Where a ladder reaches a service platform, the railing must turn the corner and stop beside the opening. From the ladder's centreline, the long hand rail runs at 445 mm and ends in a 45° mitre; a 40 mm square entry post stands at 260 mm, its top level with the hand rail's underside. The hand rail is 40 × 40 × 2 mm steel tube. This part joins the two, and people will pull on it as they step across, with up to 300 N. Each platform has one on either side: 120 a year.

To turn the corner without a step, the piece continues the hand rail's own section, 40 × 40 × 2 mm in S235. One end is sawn at 45° to meet the mitre, the other square. It is then welded and painted with the platform.

It measures 205 mm along its axis, from the corner at 445 mm to 240 mm from the centreline. There it ends flush with the inner face of the entry post and rests on the whole of the post's top, so the tube itself doesn't project into the opening.

Left open, the square end would have the tube's cut edges at hand height where people step across: they could cut a hand or catch a sleeve. A push-in polyethylene end plug for 40 × 40 × 2 mm tube therefore closes it, the same yellow one as in the machine's wipe arm. The weld to the post is ground flush at this end, so that the plug's head seats, and the plug is fitted after painting. Its head, about 3 mm thick, is all that stands into the opening.

Strength does not decide the size. A 300 N pull midway over the 185 mm between supports gives 300 × 185 / 4 = 14 N·m, about 4 MPa.

CAD program (CadQuery, mm):

```python
"""Return rail. z = 0 is the corner, 445 mm from the ladder's centreline; z runs level toward that centreline, and +x toward the ladder."""

import math
import cadquery as cq

DECK_Y = 445
RAIL = 40
RAILING_TUBE = (RAIL, RAIL, 2)
LADDER_Y = 260


def box_tube(section, long, mitres=(0, 0)):
    """Hollow section along z, long on its axis. A mitre leans an end by its angle as x grows."""
    wide, high, wall = section
    edge = wide / 2 + 0.5
    low, top = (math.tan(math.radians(m)) * edge for m in mitres)
    blank = cq.Workplane("XY", origin=(0, 0, -wide))
    outer = blank.rect(wide, high).extrude(long + 2 * wide).edges("|Z").fillet(2 * wall)
    bore = (
        blank.rect(wide - 2 * wall, high - 2 * wall)
        .extrude(long + 2 * wide)
        .edges("|Z")
        .fillet(wall)
    )
    ends = (
        cq.Workplane("XZ")
        .polyline([(-edge, -low), (edge, low), (edge, long + top), (-edge, long - top)])
        .close()
        .extrude(high, both=True)
    )
    return outer.cut(bore).intersect(ends)


def make_return_rail():  # a push-in plug closes its square end after painting
    return box_tube(RAILING_TUBE, DECK_Y - LADDER_Y + RAIL / 2, (-45, 0))


result = make_return_rail()
```
